Design the piece that carries a rover's wheel on its gearmotor shaft. All distances run outward from the gearbox face.

The shaft is 6 mm across and ends at 21 mm. Over its last 12 mm it has a flat, 5.5 mm across. The gearbox boss, 12 mm across, ends at 6 mm and stands still. The plastic wheel has a hexagonal socket, 12.25 mm across flats and 6 mm deep, with its floor at 45.5 mm. An M4 x 16 screw comes through that floor from outside and enters 11 mm beyond it.

The wheel's middle is at 42.5 mm, where it may carry 22 N, plus 22 N sideways 60 mm below, and the motor can stall at 0.45 N m. A technician must get the part off with a hex key. Inside the wheel there is free space to 27 mm radius. 4,000 a year.

Nearly everything lies on one axis, so the hub is turned from 6061-T6 bar, which machines well and holds a thread. Only the hexagon is milled, and one hole drilled across.

It is 37.5 mm long, from 8 mm, which leaves 2 mm to the boss, out to the socket floor. The body is 13 mm across. The 6 mm bore is 14 mm deep and takes 13 mm of shaft. The hexagon is 12 mm across flats and 7 mm long, so the socket is filled to its full depth. Its corners are turned to 13.6 mm.

An M3 set screw, 6 mm from the inner end, lands on the shaft's flat and comes out with a hex key. At stall its tip edge, about 1 mm off centre, presses with 0.45 N m / 1 mm = 450 N, which 3.5 mm of thread bears easily. The outer end has 15 mm of M4 thread, 4 mm more than the screw uses.

The model, in build123d:

```python
"""Hub. From its inner end on z = 0 outward. Bore for a 6 mm D shaft, 12 mm wheel hexagon."""

import math
from build123d import *

TRACK = 285
SHAFT_D = 6
WAIST_Z = 6  # back of the wheel's spokes, out from the wheel's middle
WELL_FLOOR = 3
HEX = 12  # 12 mm model car wheel hexagon
HUB_D = 13
HUB_Y = 108  # its inner end, out from the rover's middle; the gearbox face is at 100
HUB_L = TRACK / 2 + WAIST_Z - WELL_FLOOR - HUB_Y
HUB_HEX_L = 7
HUB_BORE_L = 14
HUB_THREAD_L = 15  # M4
HUB_CHAMFER = 0.5
HUB_CORNER_D = 13.6  # over the hexagon's turned corners
M4_CORE = 3.3
DRILL_POINT = 118
SET_SCREW_D = 3
SET_SCREW_Z = 6
UP = (Align.CENTER, Align.CENTER, Align.MIN)


def tan(degrees):
    return math.tan(math.radians(degrees))


def turned(points):
    """A closed profile of (radius, z) points, to revolve about Z."""
    with BuildSketch(Plane.XZ) as profile:
        with BuildLine():
            Polyline(*points, close=True)
        make_face()
    return profile.sketch


r, corner, bore, c = HUB_D / 2, HUB_CORNER_D / 2, SHAFT_D / 2, HUB_CHAMFER
neck, core, point = HUB_L - HUB_HEX_L, M4_CORE / 2, 1 / tan(DRILL_POINT / 2)
with BuildPart() as hub:
    revolve(turned([(bore, c), (bore + c, 0), (r - c, 0), (r, c), (r, neck), (corner, neck + corner - r), (corner, HUB_L - 2 * c), (corner - 2 * c, HUB_L),
                    (2 + c / 2, HUB_L), (2, HUB_L - c / 2), (2, HUB_L - HUB_THREAD_L), (core, HUB_L - HUB_THREAD_L),
                    (core, HUB_BORE_L + (bore - core) * point), (bore, HUB_BORE_L)]), Axis.Z)
    with BuildSketch(Plane.XY.offset(neck)):
        Circle(HUB_D)
        RegularPolygon(HEX / 2, 6, major_radius=False, mode=Mode.SUBTRACT)
    extrude(amount=HUB_HEX_L, mode=Mode.SUBTRACT)
    with Locations(Location((0, 0, SET_SCREW_Z), (-90, 0, 0))):
        Cylinder(SET_SCREW_D / 2, HUB_D, align=UP, mode=Mode.SUBTRACT)  # thread for the set screw

result = hub.part
```
